This is the outer body of a low warehouse robot: it hides the works, keeps dust out and frames the lids on top.

Datum: floor and centre; y runs lengthwise.
- Base plate: 646 × 924 mm, corners of 128 mm radius, top at 30 mm. Stops on it, at x ±100, end 5 mm inside each end.
- Steel rails, tops at 268.5 mm, 30 mm wide at x ±290, carry the body on 2 mm ABS strips, glued under its ledge. M4 threads at x ±286, y ±19.
- Lids: 1.5 mm steel, 592 × 870 mm, top face at 276 mm, falling 10° beyond y ±320. M4 corner screws at x ±257, y ±395, through 5.5 mm holes in the lids into nut plates glued under the body. Table and seal between them: 560 mm across.
- Rear: control panel 264 × 44 mm at 181 mm; charging plate 130 × 35 mm at 69 mm.
- Front: scanner beam at 179 mm, 73° to each side, from y 404.
- Sides: wheel access, shut by hatches 572 mm long, up to 205 mm. Their nut strips are glued inside the wall, at both ends of the opening.
- Corners: lamps 151 × 20 mm at 211 mm.
- 5 to 40 °C; light knocks.
- 300 a year.

A one-piece body this large, at 300 a year, suits vacuum forming: one hollow tool, and a router for the openings. ABS forms well, takes paint and bears knocks. The outside touches the tool, so it is the true face.

The walls lean in 1° to leave the tool, and shoulders of 20 mm radius help the sheet to draw. The wall is 4 mm in the mean, but forming thins it unevenly, to 6.5 mm at the foot and 1.9 mm at the shoulders. So where the body locates, at the end stops and beside the side openings, the inside is routed to leave 3.5 mm.

An inset ledge carries the lids, whose top stands 0.8 mm above the body's rounded rim. Its opening is 552 × 822 mm, widened to 562 mm round the table's seal. Forming thins the ledge too, so the strips under it are set in a jig from the lids' seat, and gap-filling glue makes up what the ledge lacks of 4 mm. The foot ends 2 mm above the base plate.

Heat moves plastic more than steel. The body is clamped only at mid-length, through 7 mm holes, and grows toward both ends. At the lids' corner screws that is 395 × 80e-6 × 20 K = 0.6 mm. The nuts there move with the body, so the lids' holes must give the play: they are 5.5 mm, as the body's are, which leaves an M4 screw 0.75 mm each way.

The scanner's slot is 386 × 20 mm.

The part in build123d (millimetres):

```python
"""Shell."""

import functools
import math
from collections import namedtuple
from build123d import *

WIDTH, LENGTH, CORNER = 646, 924, 128
CORNER_X, CORNER_Y = WIDTH / 2 - CORNER, LENGTH / 2 - CORNER
BASE_Z, BASE_T = 22, 8
FLOOR = BASE_Z + BASE_T
DECK, CREASE, CREASE_R, SLOPE, SHOULDER = 276, 320, 40, 10, 20
WALL = 4
ROUTED_WALL = 3.5  # the formed wall runs from 1.9 at the shoulders to 6.5 at the foot, so it is routed inside where it locates
DRAFT = 1  # the walls lean in to leave the tool
COVER_T, COVER_R, SEAM, FOOT_GAP = 1.5, 101, 1, 2
SEAT_R, CREST = 14, 0.8  # the formed sheet rounds the step at the covers' edge
OPENING_W, OPENING_L, OPENING_R = 552, 822, 90  # inside the ledge
COVER_SCREW_X, COVER_SCREW_Y, CORNER_SCREW_X, CORNER_SCREW_Y = 286, 19, 257, 395
SHELL_FLOAT_HOLE, COVER_FLOAT_HOLE = 7, 5.5  # the shell is clamped at mid-length only, and is free to grow toward both ends
TABLE_GAP = 3
WIPER_FOOT = 5
HATCH_L = 572
HATCH_TOP = 205
HATCH_R = 8
FOOT_X = 100
FOOT_REBATE, FOOT_REBATE_TOP = (60, 24, 8), 45
STRIP_LAND_W, STRIP_LAND_Y, STRIP_LAND_TOP = 63, 276, 166  # lands for the side hatches' nut strips, cut behind the wall through the hatch's opening
LAMP_H = 20
LAMP_Z = 211
LAMP_SLOT_FROM, LAMP_SLOT_L, LAMP_SLOT_DEEP = 17, 83, 46  # each wall has half of the slot, measured from the start of the corner
PANEL_L = 264
PANEL_H = 44
PANEL_Z = 181
CHARGE_L = 130
CHARGE_H = 35
CHARGE_R = 6
CHARGE_Z = 69
SCANNER_SLOT_L, SCANNER_SLOT_H, SCANNER_SLOT_Z = 386, 20, 179  # ISO 3691-4: the beam lies under 200, and covers the rack's width; ISO 13857: a slot of 20 keeps 120 from the gears
TABLE_D = 544
PITCH = {3: 0.5, 4: 0.7, 5: 0.8, 6: 1, 8: 1.25, 10: 1.5}
UP = (0, 0, 1)


def tan(degrees):
    return math.tan(math.radians(degrees))


def frame(origin, z=UP, x=None):
    return Location(Plane(origin=origin, z_dir=z, x_dir=x or ((0, 1, 0) if abs(z[0]) > 0.9 else (1, 0, 0))))


def level(z):
    return Pos(0, 0, z)


def spots(face, points):
    """A place for each point of a pattern on a face, with z out of the face."""
    flipped = Plane(face).z_dir.Z < -0.99
    return [face * Pos(x, -y if flipped else y) for x, y in points]


Bore = namedtuple("Bore", "mouth d depth thread sink reamed", defaults=(0, 0, False))


def plain(face, points, d, depth, reamed=False):
    return [Bore(p, d, depth, reamed=reamed) for p in spots(face, points)]


def cutters(bores):
    """What the drills, taps and countersinks take away."""
    solids = []
    for b in bores:
        mouth = [(b.sink / 2, 0), (b.d / 2, (b.d - b.sink) / 2)] if b.sink else [(b.d / 2, 0)]
        core = (b.d - PITCH[b.d]) / 2 if 0 < b.thread < b.depth else 0
        end = [(b.d / 2, -b.thread), (core, -b.thread), (core, -b.depth)] if core else [(b.d / 2, -b.depth)]
        solids.append(b.mouth * Solid.revolve(half_section([(0, 0), *mouth, *end, (0, -b.depth)]), 360, Axis.Z))
    return solids


def half_section(points):
    """The section of a round piece, from (radius, height) points."""
    return Face(Wire.make_polygon([(r, 0, z) for r, z in points]))


def deck_z(y):
    return DECK - max(abs(y) - CREASE, 0) * tan(SLOPE)


def on_slope(x, y, drop=0):
    """A place on the falling end of the deck, drop under its surface."""
    return Pos(x, y, deck_z(y)) * Rot(-math.copysign(SLOPE, y), 0, 0) * level(-drop)


def on_side(side, inset=0):
    """The side wall's face at the foot of the shell: x runs along the robot, y up the wall."""
    return Rot(0, 0, 90 - 90 * side) * Pos(WIDTH / 2, 0, FLOOR) * Rot(0, -DRAFT, 0) * frame((-inset, 0, 0), (1, 0, 0))


def plan(radius, mode=Mode.ADD):
    return RectangleRounded(2 * (CORNER_X + radius), 2 * (CORNER_Y + radius), radius, mode=mode)


def roof(drop):
    """All that lies at least drop under the deck's surface."""
    crease, far = CREASE - drop * tan(SLOPE / 2), LENGTH / 2 + 40
    end = DECK - drop - (far - crease) * tan(SLOPE)
    with BuildPart() as block:
        with BuildSketch(Plane.YZ) as side:
            Polygon((-far, 0), (far, 0), (far, end), (crease, DECK - drop), (-crease, DECK - drop), (-far, end), align=None)
            fillet(side.vertices().group_by(Axis.Y)[-1], CREASE_R - drop)
        extrude(amount=WIDTH, both=True)
    return block.part


@functools.cache
def hull(inset, below=0):
    """The body's shape, inset from its skin and drawn on below its foot, with the seat of the covers."""
    with BuildPart() as seat:
        with BuildSketch(Plane.XY.offset(HATCH_TOP)):
            plan(COVER_R + SEAM / 2 + SEAT_R + inset)
        extrude(amount=DECK)
        add(roof(inset + COVER_T), mode=Mode.SUBTRACT)
        fillet(seat.edges().filter_by(lambda e: (e @ 0.5).Z < DECK and abs((e % 0.5).Z) < 0.5 and abs(abs((e @ 0.5).Y) - CREASE) + abs((e @ 0.5).X) > 20), SEAT_R + inset)
    with BuildPart() as body:
        with BuildSketch(Plane.XY.offset(FLOOR - below)):
            plan(CORNER - inset + below * tan(DRAFT))
        extrude(amount=DECK, taper=DRAFT)
        add(roof(inset), mode=Mode.INTERSECT)
        walls = [e for f in body.faces() if abs(f.normal_at().Z) < 0.1 for e in f.edges()]
        fillet([e for f in body.faces() if f.normal_at().Z > 0.9 for e in f.edges() if e in walls], SHOULDER - inset)
        add(seat.part, mode=Mode.SUBTRACT)
        add(roof(inset + CREST), mode=Mode.INTERSECT)
    return body.part


CORNERS = [(sx, sy) for sy in (-1, 1) for sx in (-1, 1)]
SEAM_SCREWS = [(sx * COVER_SCREW_X, sy * COVER_SCREW_Y) for sx, sy in CORNERS]
CORNER_SCREWS = [on_slope(sx * CORNER_SCREW_X, sy * CORNER_SCREW_Y) for sx, sy in CORNERS]
SHELL_BORES = plain(level(DECK - COVER_T), SEAM_SCREWS, SHELL_FLOAT_HOLE, WALL + 1) + [Bore(p * level(-COVER_T), COVER_FLOAT_HOLE, WALL + 1) for p in CORNER_SCREWS]


def deck_opening():
    with BuildSketch() as opening:
        RectangleRounded(OPENING_W, OPENING_L, OPENING_R)
        Circle(TABLE_D / 2 + TABLE_GAP + WIPER_FOOT + 1)  # room for the wipers
    return opening.sketch


def foot_rebates():
    with BuildSketch() as rebates:
        with GridLocations(2 * FOOT_X, LENGTH - 2 * ROUTED_WALL - FOOT_REBATE[1], 2, 2):
            RectangleRounded(*FOOT_REBATE)
    return rebates.sketch


def strip_lands():
    """On a side wall; they run out through its foot."""
    with BuildSketch() as lands:
        with GridLocations(2 * STRIP_LAND_Y, 0, 2, 1):
            SlotCenterToCenter(2 * STRIP_LAND_TOP, STRIP_LAND_W, rotation=90)
    return lands.sketch


def rear_openings():
    with BuildSketch() as openings:
        with Locations((0, PANEL_Z)):
            SlotOverall(PANEL_L, PANEL_H)
        with Locations((0, CHARGE_Z)):
            RectangleRounded(CHARGE_L + 2 * SEAM, CHARGE_H + 2 * SEAM, CHARGE_R + SEAM)
    return openings.sketch


def scanner_slot():
    with BuildSketch() as slot:
        with Locations((0, SCANNER_SLOT_Z)):
            SlotOverall(SCANNER_SLOT_L, SCANNER_SLOT_H)
    return slot.sketch


def hatch_opening():
    """It runs out through the foot of the wall."""
    with BuildSketch() as opening:
        RectangleRounded(HATCH_L + 2 * SEAM, HATCH_TOP + SEAM, HATCH_R + SEAM, align=(Align.CENTER, Align.MIN))
    return opening.sketch


def lamp_slots(corner):
    with BuildSketch() as slots:
        with Locations((0, LAMP_Z)):
            with GridLocations(2 * (corner + LAMP_SLOT_FROM) + LAMP_SLOT_L, 0, 2, 1):
                SlotOverall(LAMP_SLOT_L, LAMP_H)
    return slots.sketch


def on_wall(sx, sy):
    """Where a wall's openings are drawn: upright, from the ground up."""
    return frame((sx * WIDTH / 2, sy * LENGTH / 2, 0), (sx, sy, 0), (-sy, sx, 0))


WALLS = {(0, -1): rear_openings, (0, 1): scanner_slot, (-1, 0): hatch_opening, (1, 0): hatch_opening}

with BuildPart() as shell:
    add(hull(0))
    add(hull(WALL, 1), mode=Mode.SUBTRACT)
    split(bisect_by=Plane.XY.offset(FLOOR + FOOT_GAP))
    extrude(level(HATCH_TOP) * deck_opening(), amount=DECK, mode=Mode.SUBTRACT)
    for (sx, sy), openings in WALLS.items():
        wall = Plane(on_wall(sx, sy)).offset(10)
        extrude(wall * openings(), amount=-25, mode=Mode.SUBTRACT)
        extrude(wall * lamp_slots(CORNER_Y if sx else CORNER_X), amount=-10 - LAMP_SLOT_DEEP, mode=Mode.SUBTRACT)
    extrude(foot_rebates(), amount=FOOT_REBATE_TOP, dir=UP, mode=Mode.SUBTRACT)
    for side in (-1, 1):
        extrude(on_side(side, ROUTED_WALL) * strip_lands(), amount=-WALL, mode=Mode.SUBTRACT)
    add(cutters(SHELL_BORES), mode=Mode.SUBTRACT)

result = shell.part
```
